Two parallel rails let staff push a gas burner case back and forth by hand. Each is fixed between two steel lugs whose facing sides are 274.2 mm apart. An M8 bolt comes through each lug on the rail's axis and reaches 13.6 mm past the lug's face.

On each rail run two ball bushings of 19.05 mm bore, 41.3 mm long, with their centres 83 mm apart. They travel 150 mm. The burner case's weight sits off centre, so count on up to 500 N at one bushing, anywhere along the rail. A plastic-tipped plunger also rubs on it with up to 35 N, to keep the case where it is left.

It is warm there, and some fat and washing water get through. We need 400 a year.

Balls run directly on this part, so its surface must be hard, round and to size. Ground bar of hardened shaft steel, 19.05 mm in diameter and chromed, comes that way. We only saw it to 274.2 mm and work the ends.

With 500 N at mid-span, taking the ends as free to turn, the moment is 500 × 0.274 / 4 = 34 N m. The section modulus is 679 mm³, so the stress is 50 MPa, and the shaft bends about 0.16 mm. That is small enough for a slide moved by hand.

Each end has an M8 thread on the axis, 17 mm deep. The bolt uses 13.6 mm of it, so it clamps the lug before it reaches the bottom. The holes lie at the ends, where there is least bending, and the running surface has no flats or grooves.

Sharp corners at the rail's ends can cut the bushings' seals and knock balls loose when it is pushed through them. So each end has a smooth chamfer of 1 mm at 45° round its outside. It cuts through the chrome, so the bare steel there is greased when the rail is fitted.

The model, in build123d:

```python
"""Slide shaft."""

from build123d import *

X, Y, Z = Vector(1, 0, 0), Vector(0, 1, 0), Vector(0, 0, 1)


def frame(origin, way=Z, across=None):
    """The place whose z points along way."""
    way = Vector(way).normalized()
    return Plane(origin, across or (Y if abs(way.X) > 0.9 else X), way).location


PLATE = 6.35
PITCH = {3: 0.5, 4: 0.7, 5: 0.8, 6: 1, 8: 1.25, 10: 1.5}
BASE_TUBE = 38.1
CROSS_Y = (237, 410, 735)
SHAFT_D = 19.05
SHAFT_Y = (CROSS_Y[1] + BASE_TUBE / 2 + PLATE, CROSS_Y[2] - BASE_TUBE / 2 - PLATE)


def span(ends):
    return ends[1] - ends[0]


CUT = Mode.SUBTRACT


def sketch(points):
    """A flat face through the points, rounded at those that give a radius."""
    points = [tuple(p) for p in points]
    face = Face(Wire.make_polygon([p[:3] for p in points]))
    for p in points:
        if len(p) > 3:
            face = face.fillet_2d(p[3], [face.vertices().sort_by_distance(p[:3])[0]])
    return face


def rounds(d, ends, places=(Location(),), mode=Mode.ADD):
    """A cylinder along z at each place."""
    with Locations(*[(place if isinstance(place, Location) else Pos(*place)) * Pos(0, 0, sum(ends) / 2) for place in places]):
        Cylinder(d / 2, span(ends), mode=mode)


def turned(profile):
    """The solid of a half section about z. A point is (diameter, z), and a chamfer if there is one."""
    points, section = [Vector(p[0] / 2, 0, p[1]) for p in profile], []
    for k, p in enumerate(points):
        sides = (points[k - 1], points[(k + 1) % len(points)])
        section += [p + (q - p).normalized() * profile[k][2] for q in sides] if len(profile[k]) > 2 else [p]
    return Solid.revolve(sketch(section), 360, Axis.Z)


def blind_thread(d, depth, places):
    core, deep = round(d - PITCH[d], 1), depth + 2 * PITCH[d]
    hole = turned([(0, 1), (d, 1), (d, -depth), (core, -depth), (core, -deep), (0, -deep - 0.3 * core)])
    add([p * hole for p in places], mode=CUT)


length = span(SHAFT_Y)
with BuildPart() as shaft:
    rounds(SHAFT_D, (0, length))
    chamfer(shaft.edges().filter_by(GeomType.CIRCLE), 1)  # smooth, to spare the bushings' seals and balls
    blind_thread(8, 17, [frame((0, 0, 0), -Z), Pos(0, 0, length)])

result = shaft.part
```
